At the top of each leg of a motion platform, the rod must hold a swinging eye. Design the end piece that joins them; 360 a year.

- Eye: 17 mm radius, 24.4 mm wide over its washers, needing 0.4 mm of side play. Its 22 mm stem swings to within 50° of the rod's axis, in the plane square to the pin.
- Pin: 15 h6, 43.5 mm under a head. It has a locking groove 39.95 mm from the head, for an M4 dog point screw. Left and right legs need that screw on opposite sides.
- Rod: 35 mm outside, with an M27 × 1.5 inside thread 31 mm deep.
- The pin's axis should be within 42 mm of the rod's end, to keep the leg short.
- Force along the rod: 4.07 kN either way. The thread is tightened to 80 N m and must not loosen.

The stem decides the depth of the throat. With the floor 32 mm from the pin and 17.5 mm to its edge, that edge lies 32 sin 50° − 17.5 cos 50° = 13.3 mm from the stem's axis, about 2 mm clear of its surface. A 6 mm floor then puts the rod's end 38 mm from the pin.

The cheeks are 24.8 mm apart and 45 mm over all. In tension the floor bends between the cheeks and the stud's root: 2,035 × 5.15 / (31 × 6² / 6) = 56 MPa, allowing for a screw hole. C45 carries that easily.

Cheeks and pin bore are milled, then the M27 × 1.5 stud is turned on the same piece, 30 mm long. An M4 jam screw through the floor bears on the rod's end and locks the thread. The far cheek is tapped M4 on both sides, so one fork serves left and right legs.

The part in build123d (millimetres):

```python
"""Fork. Screws into the rod; a jam screw under the eye bears on the rod's end. The deep throat clears the joint shaft's stem."""

from build123d import *

EYE_W = 24
PIN_D = 15
WASHER_T = 1.5
WASHER_SINK = 1.3
EYE_PLAY = 0.4  # room for the scatter of washers, eye and cheeks; it lies along the pin, square to the leg's thrust
CHEEK_R = 17.5
CHEEKS_W = 45
FORK_THROAT = 32
CHEEK_GAP = EYE_W + 2 * (WASHER_T - WASHER_SINK) + EYE_PLAY
PIN_LOCK = (CHEEKS_W + CHEEK_GAP) / 4  # the set screw stands in the middle of the far cheek, square to the leg's thrust
FORK_LOCKS = (-1, 1)
FORK_BACK = 38
FORK_THREAD = 27
FORK_THREAD_L = 30
JAM_SCREW, JAM_SCREW_L = (13.2, 7.6), FORK_BACK - FORK_THROAT
LEAD_IN = 0.5
UP, DOWN = (Align.CENTER, Align.CENTER, Align.MIN), (Align.CENTER, Align.CENTER, Align.MAX)


def chamfered(corners):
    """Corners (diameter, z) or (diameter, z, chamfer) of a turned outline, as plain (diameter, z) points."""
    points = []
    for before, here, after in zip(corners[-1:] + corners, corners, corners[1:] + corners[:1]):
        if len(here) == 2:
            points.append(here)
            continue
        for other in (before, after):
            step = Vector((other[0] - here[0]) / 2, other[1] - here[1]).normalized() * here[2]
            points.append((here[0] + 2 * step.X, here[1] + step.Y))
    return points


def half_section(corners):
    """The face that is revolved about z."""
    return Face(Wire.make_polygon([(d / 2, 0, z) for d, z in chamfered(list(corners))]))


def sink(d, depth, lead_in=0):
    """A flat-bottomed hole into -z at the current locations."""
    Cylinder(d / 2, depth, align=DOWN, mode=Mode.SUBTRACT)
    if lead_in:
        Cone(d / 2, d / 2 + lead_in, lead_in, align=DOWN, mode=Mode.SUBTRACT)


def above(z, points=((0, 0),)):
    return [Pos(x, y, z) for x, y in points]


def on_eye(y):
    return [Pos(0, side * y) * Rot(-90 * side, 0, 0) for side in (-1, 1)]


def cheek_outline(back):
    """Round about the pivot, square at y = back."""
    with BuildSketch(mode=Mode.PRIVATE) as cheek:
        Circle(CHEEK_R)
        with Locations((0, back / 2)):
            Rectangle(2 * CHEEK_R, abs(back))
    return cheek.sketch


def on_cheek(side, x):
    return Pos(side * x, PIN_LOCK) * Rot(0, 90 * side, 0)


def pin_holes(sides):
    """Pin bore through both cheeks, and the tapped holes for its set screw."""
    with Locations(*on_eye(CHEEKS_W / 2)):
        sink(PIN_D, CHEEKS_W / 2, LEAD_IN)
    with Locations(*[on_cheek(side, CHEEK_R) for side in sides]):
        sink(4, CHEEK_R)


THREAD_RELIEF = 3.15
FORK_STUD = [(FORK_THREAD, -FORK_BACK - FORK_THREAD_L, 1.2), (FORK_THREAD, -FORK_BACK - THREAD_RELIEF), (FORK_THREAD - 2.4, -FORK_BACK - THREAD_RELIEF), (FORK_THREAD - 2.4, -FORK_BACK)]

with BuildPart() as fork:
    extrude(Plane.XZ * cheek_outline(-FORK_BACK), CHEEKS_W / 2, both=True)
    with Locations((0, 0, -FORK_THROAT)):
        Box(2 * CHEEK_R, CHEEK_GAP, FORK_THROAT + CHEEK_R, align=UP, mode=Mode.SUBTRACT)
    pin_holes(FORK_LOCKS)
    revolve(half_section([(0, -FORK_BACK - FORK_THREAD_L), *FORK_STUD, (0, -FORK_BACK)]), Axis.Z)
    with Locations(*above(-FORK_THROAT, [JAM_SCREW])):
        sink(4, JAM_SCREW_L)

result = fork.part
```
